In a desk robot arm, a cradle holds each of four servos and ties it to the next link. Heights run along the servo's shaft from the underside of its ears.

- Servo: case 40 to 41 × 20 mm, reaching 26.5 below the ears. M3 ear screws on 48 × 10. The shaft is 10.5 off the case's middle, to either side.
- The neighbouring link is flat and lies 14.5 from the shaft axis. It takes M2 screws on a circle of 17.7 round an 8 mm hole. Circle centres, from the case's middle: ±8.84 at 8.0 below the ears, and 0 at 16.8 below.
- In three of the four places, a moving fork straddles the servo. Its far cheek is 34 below the ears and turns on a 4 mm shoulder screw with an M3 end, in line with the shaft.
- The fork's web sweeps 49 mm from the shaft.
- Stall torque: 2.35 N m.
- 1,600 a year, for classroom use.

Three faces are needed: one for the ears, one for the next link and one for the shoulder screw. A single 2 mm sheet of 5052-H32 gives all three with three bends, and 1,600 a year suits laser and press brake without a stamping die.

Two tabs take the ears, with a 41.4 mm opening for the longest case. At stall the ear screws see 2.35 / 0.048 = 49 N a pair. The back plate lies 2.5 mm clear of the case, which leaves room for M2 nuts 1.6 mm high.

The end flange's outer face is 32 mm below the ears, 2 mm short of the moving cheek. Inside it, 3.5 mm remains under the case for a self-clinching M3 nut. Its 4.2 mm hole is cut at both ±10.5 mm, so the servo can face either way.

The farthest corner is about 42 mm from the shaft, inside the 49 mm sweep. The back carries three 8 mm holes, whose rings share eight M2 holes. The one nearest the end flange has its edge only 1.2 mm from the bend, and if it were laser-cut at its full 2.2 mm, the press brake would pull it oval. So it is laser-cut at 1.5 mm and drilled out to 2.2 mm from the back after bending. That leaves 0.35 mm all round for the drill to true the hole, and costs one drilling step a cradle.

The part in build123d (millimetres):

```python
"""Cradle: x along the servo from the case's middle, y up its shaft from the underside of the ears, z from the back plate's outer face toward the servo."""

from math import sqrt
from build123d import *

M2_CLEAR, M2_CLOSE, M3_CLEAR, M3_CLOSE = 2.5, 2.2, 3.4, 3.2
SERVO_MID = 10.5
SERVO_ROOM = 41.4  # standard cases are 40 to 41 long
EAR_PITCH = 48
EAR_ROW = 10
EAR_HOLES = [(SERVO_MID + i * EAR_PITCH / 2, j * EAR_ROW / 2) for i in (-1, 1) for j in (-1, 1)]
HORN_TOP = 18
BIG_HOLE, GRID = 8, 12.5
RING = GRID / sqrt(2)
CROSS = [(RING, 0), (0, RING), (-RING, 0), (0, -RING)]
SHEET = 2
BEND_R = 2
U_INSIDE = 52
U_MID = HORN_TOP - U_INSIDE / 2  # the middle between the fork's cheeks, along the servo's shaft
CRADLE_L, CRADLE_H, CRADLE_AXIS = 58, 25.5, 14.5
CRADLE_FOOT, CRADLE_TOP, WING_FOOT = -32, 5, -24
FLANGE_W, TONGUE_W, RELIEF_Y, CORNER_R = 42, 37, -5, 2
CRADLE_BIG = [(-RING, U_MID), (RING, U_MID), (0, U_MID - RING)]
CRADLE_SMALL = sorted({(round(x + u, 3), round(y + v, 3)) for x, y in CRADLE_BIG for u, v in CROSS})
WING_HOLES = [(i * EAR_PITCH / 2, y) for i in (-1, 1) for y in (-11, -19.5)]
FLANGE_HOLES = [(x, CRADLE_AXIS + j * EAR_ROW / 2) for x in (-16, -5, 5, 16) for j in (-1, 1)]
CLINCH_HOLE = 4.2


def shifted(points, by):
    return [(x + by[0], y + by[1]) for x, y in points]


def corners_at(sketch, points):
    """The sketch's vertices that lie nearest to the points."""
    return [sketch.vertices().sort_by_distance((*p, 0))[0] for p in points]


def elbow_section(plane, corner, legs, t, r):
    """Section of one right-angled bend: its outer corner, and its two legs with their signs."""
    (x, y), (a, b) = corner, legs
    i, j = a / abs(a), b / abs(b)
    with BuildSketch() as s:
        with BuildLine():
            Polyline((x, y), (x + a, y), (x + a, y + j * t), (x + i * t, y + j * t), (x + i * t, y + b), (x, y + b), close=True)
        make_face()
        fillet(corners_at(s, [(x + i * t, y + j * t)]), r)
        fillet(corners_at(s, [corner]), r + t)
    return plane * s.sketch


def cradle_back(flange_end, tab_end):
    """The back plate, with its flange and its two tabs running on in the flat to those y."""
    with BuildSketch() as s:
        with BuildLine():
            Polyline((0, flange_end), (FLANGE_W / 2, flange_end), (FLANGE_W / 2, WING_FOOT), (CRADLE_L / 2, WING_FOOT), (CRADLE_L / 2, tab_end),
                     (SERVO_ROOM / 2, tab_end), (SERVO_ROOM / 2, RELIEF_Y), (TONGUE_W / 2, RELIEF_Y), (TONGUE_W / 2, CRADLE_TOP), (0, CRADLE_TOP), close=True)
        make_face()
        fillet(corners_at(s, [(CRADLE_L / 2, WING_FOOT), (TONGUE_W / 2, CRADLE_TOP)]), CORNER_R)
        fillet(corners_at(s, [(FLANGE_W / 2, WING_FOOT), (SERVO_ROOM / 2, RELIEF_Y), (TONGUE_W / 2, RELIEF_Y)]), 0.8)
        mirror(about=Plane.YZ)
        with Locations(CRADLE_BIG):
            Circle(BIG_HOLE / 2, mode=Mode.SUBTRACT)
        with Locations(WING_HOLES):
            Circle(M3_CLEAR / 2, mode=Mode.SUBTRACT)
    return s.sketch


bend = SHEET + BEND_R
with BuildPart() as p:
    extrude(cradle_back(CRADLE_FOOT + bend, -bend), SHEET, dir=(0, 0, 1))
    extrude(elbow_section(Plane.YZ, (CRADLE_FOOT, 0), (bend + 1, CRADLE_H), SHEET, BEND_R), FLANGE_W / 2, both=True)
    for side in (-1, 1):
        middle = Plane.YZ.offset(side * (CRADLE_L + SERVO_ROOM) / 4)
        extrude(elbow_section(middle, (0, 0), (-bend - 1, CRADLE_H), SHEET, BEND_R), (CRADLE_L - SERVO_ROOM) / 4, both=True)
    fillet(p.edges().filter_by(Axis.Y).group_by(Axis.Z)[-1], CORNER_R)
    with Locations(CRADLE_SMALL):  # the one nearest the end flange is laser-cut at 1.5 and drilled out after bending
        Hole(M2_CLOSE / 2)
    with BuildSketch(Plane.XZ):
        with Locations(shifted(EAR_HOLES, (-SERVO_MID, CRADLE_AXIS))):
            Circle(M3_CLOSE / 2)
    extrude(amount=SHEET, mode=Mode.SUBTRACT)
    with BuildSketch(Plane.XZ.offset(-CRADLE_FOOT)):
        with Locations((-SERVO_MID, CRADLE_AXIS), (SERVO_MID, CRADLE_AXIS)):
            Circle(CLINCH_HOLE / 2)
        with Locations(FLANGE_HOLES):
            Circle(M2_CLEAR / 2)
    extrude(amount=-SHEET, mode=Mode.SUBTRACT)

result = p.part
```
